- A lamp on a motor drive's power board glows while the 707 V bus is charged. This part brings its light up to a clear pipe that leads to the front. The lamp's circuit is live; the front gets touched.
- Datum: the lamp's centre on the board's face. All that follows lies in one upright plane.
- Keep the first 1.4 mm above the board free for the lamp.
- Plastic tray: an upright hole, 2.6 mm across the plane and 3.1 mm along it, 31.4 to 36.9 mm up, with crush ribs. The part goes in from above and must not fall through.
- Light pipe: its 2.7 mm end faces down, 20.6 mm to the side and 85.1 mm up.
- A cover is fitted later from above. Its underside is 84.9 mm up. From it a 6 mm screw boss hangs down to 75.9 mm, 12.4 mm to the side.
- One a drive: 40,000 a year.

Light has to climb 83 mm and shift 20.6 mm sideways. Clear PC does both in one moulding, and it also keeps the live lamp's circuit that far from the front.

The section is 2.5 x 3 mm throughout. Both bends lie in one plane, so the part lies flat in its mould. The lower leg is upright, as it must drop through the tray's hole. A collar 5 mm long and 1.2 mm thick stops it on the tray and also bears the gate, off the light's way.

Above the tray the guide leans 33 degrees and then stands upright again, so that its end faces the pipe squarely. It passes the screw boss with about 2.5 mm to spare.

The bends have a middle radius of 15 mm. A ray along the inner edge meets the outer wall at arcsin(13.5 / 16.5) = 55 degrees. PC reflects everything beyond 39 degrees, so that ray stays inside.

The top ends 0.6 mm under the light pipe, which therefore never presses on it.

The part in CadQuery (millimetres):

```python
"""Light guide.

The origin is the drive's, with z up: the lamp's centre on the board's face
lies at (37.9, 184.6, 90.1), and the guide shifts sideways toward +y.
"""

import math
import cadquery as cq

BOARD = 1.6
SINK_TOP = 71.4
MODULE = (45, 107.5, 17)
PASTE = 0.1
MODULE_Z = SINK_TOP + PASTE
POWER_Z = MODULE_Z + MODULE[2]
POWER_TOP = POWER_Z + BOARD
ROOF = 2
SEAT = 177
CHARGE_AT = (37.9, 205.2)
BUS_LAMP_AT = (CHARGE_AT[0], 184.6)
LIGHT_GUIDE = (2.5, 3)
LIGHT_GUIDE_Z = (POWER_TOP + 1.4, SEAT - ROOF - 0.4)
GUIDE_SEAT_Z = 127
GUIDE_BEND = 15

(low, top), half = LIGHT_GUIDE_Z, LIGHT_GUIDE[1] / 2
knees = [(BUS_LAMP_AT[1], GUIDE_SEAT_Z + 8), (CHARGE_AT[1], top - 8)]
mitre = half * math.tan(math.atan2(knees[1][0] - knees[0][0], knees[1][1] - knees[0][1]) / 2)
edges = [
    [
        (BUS_LAMP_AT[1] + side * half, low),
        *((y + side * half, z - side * mitre) for y, z in knees),
        (CHARGE_AT[1] + side * half, top),
    ][::side]
    for side in (-1, 1)
]

guide = (
    cq.Workplane("YZ", origin=(BUS_LAMP_AT[0] - LIGHT_GUIDE[0] / 2, 0, 0))
    .polyline(edges[0] + edges[1])
    .close()
    .extrude(LIGHT_GUIDE[0])
)

# Both sides of each bend are round about the same centre
for (y, z), way in zip(knees, (-1, 1)):
    for side in (-1, 1):
        corner = (BUS_LAMP_AT[0], y + side * half, z - side * mitre)
        guide = (
            guide.edges("|X")
            .edges(cq.selectors.NearestToPointSelector(corner))
            .fillet(GUIDE_BEND + side * way * half)
        )

seat = cq.Workplane("XY", origin=(*BUS_LAMP_AT, GUIDE_SEAT_Z)).box(
    LIGHT_GUIDE[0], LIGHT_GUIDE[1] + 2, 1.2, centered=(True, True, False)
)

result = guide.union(seat)
```
